- Seals a cast cover against the side of a robot's turret, against coolant spray and grease, to IP67.
- Both faces are milled flat and share one outline, drawn tight round four circles (x, z in mm): (75, 330) radius 61.4; (−20, 243) radius 42.4; (−50, 196) radius 11.4; (55, 194) radius 9.4. Between the screws the turret's face is 4.5 mm wide and the cover's 2.2 mm; at each screw both widen into a boss.
- Seven M4 screws pass through at (127.3, 349.9), (51.2, 380.6), (15.5, 345.4), (−52.9, 259.7), (−54.1, 191.8), (56.9, 190.6) and (90.8, 246.8).
- They are tightened to 2 N m, and no metal stop limits the squeeze.
- Cables and a motor fill the middle, which must stay open.
- Needed: 4,000 a year, plus spares for service.

Two flat faces need only a flat seal, so this is 1 mm NBR sheet, which stands both coolant and grease, cut in one stroke on a steel-rule die.

The outside follows the shared outline. The band is 5 mm wide, which covers both faces and leaves the middle open. Between the screws the cover squeezes only its outer 2.2 mm. The screws sit 5.5 mm in from the edge, just beyond that band, so at each one the band swells into an eye of 5.8 mm radius and the rubber closes all round the hole.

The holes are 4.2 mm, only 0.2 over the screw. They centre the gasket as the screws go in.

At 2 N m I expect the sheet to go down to about 0.85 mm, a squeeze of 15%. With no metal stop, that torque has to be kept.

The model, in CadQuery:

```python
"""Turret gasket. It lies flat: its y is the brief's z, and its thickness runs along z."""

import math
import cadquery as cq

SHOULDER_X = 75
SHOULDER_Z = 330
DRAFT = 1.5
RIM = 5
GASKET = 1
SCREW = 4
SCREW_EDGE = {3: 4.8, 4: 5.5}  # from a cover's edge to its screws
TURRET_JOINT = 98
TURRET_SIDE = ((SHOULDER_X, SHOULDER_Z, 64), (-20, 243, 45), (-50, 196, 14), (55, 194, 12))


def polar(x, y, r, angle):
    return x + r * math.cos(math.radians(angle)), y + r * math.sin(math.radians(angle))


def rise(run, angle):
    return run * math.tan(math.radians(angle))


def contour(circles, inset=0.0):
    """Centre, radius, first and last angle of each arc of the outline round the circles."""
    angles = [
        math.degrees(math.atan2(b[1] - a[1], b[0] - a[0]) - math.acos((a[2] - b[2]) / math.dist(a[:2], b[:2])))
        for a, b in zip(circles, (*circles[1:], circles[0]))
    ]
    return [
        (x, y, r - inset, angles[k - 1], angles[k - 1] + (angles[k] - angles[k - 1]) % 360)
        for k, (x, y, r) in enumerate(circles)
    ]


def outline(circles, inset=0.0):
    """The closed wire that is drawn round the circles."""
    arcs = [
        [polar(x, y, r, a) for a in (first, (first + last) / 2, last)]
        for x, y, r, first, last in contour(circles, inset)
    ]
    wire = cq.Workplane("XY").moveTo(*arcs[0][0]).threePointArc(*arcs[0][1:])
    for start, middle, end in arcs[1:]:
        wire = wire.lineTo(*start).threePointArc(middle, end)
    return wire.close()


def shrunk(circles, inset):
    return tuple((x, y, r - inset) for x, y, r in circles)


def on_rim(circles, inset, places):
    """Points along an outline: 0 to 1 runs over the first arc, 1 to 2 over the straight after it, and so on."""
    arcs, points = contour(circles, inset), []
    for place in places:
        k, part = int(place) // 2, place % 1
        (x, y, r, first, last), (u, v, s, start, _) = arcs[k], arcs[(k + 1) % len(arcs)]
        if int(place) % 2:
            a, b = polar(x, y, r, last), polar(u, v, s, start)
            point = (a[0] * (1 - part) + b[0] * part, a[1] * (1 - part) + b[1] * part)
        else:
            point = polar(x, y, r, first + part * (last - first))
        points.append((round(point[0], 1), round(point[1], 1)))
    return points


def discs(d, points):
    return cq.Workplane("XY").pushPoints(points).circle(d / 2)


circles = shrunk(TURRET_SIDE, rise(TURRET_JOINT, DRAFT))
screws = on_rim(circles, SCREW_EDGE[SCREW], (0.3, 0.85, 1.2, 2.3, 4.5, 6.5, 7.5))

# The opening leaves a rim, and an eye round each screw
opening = outline(circles, RIM).extrude(GASKET).cut(discs(2 * SCREW_EDGE[SCREW] + 0.6, screws).extrude(GASKET))

result = (
    outline(circles)
    .extrude(GASKET)
    .cut(opening)
    .cut(discs(SCREW + 0.2, screws).extrude(GASKET))
)
```
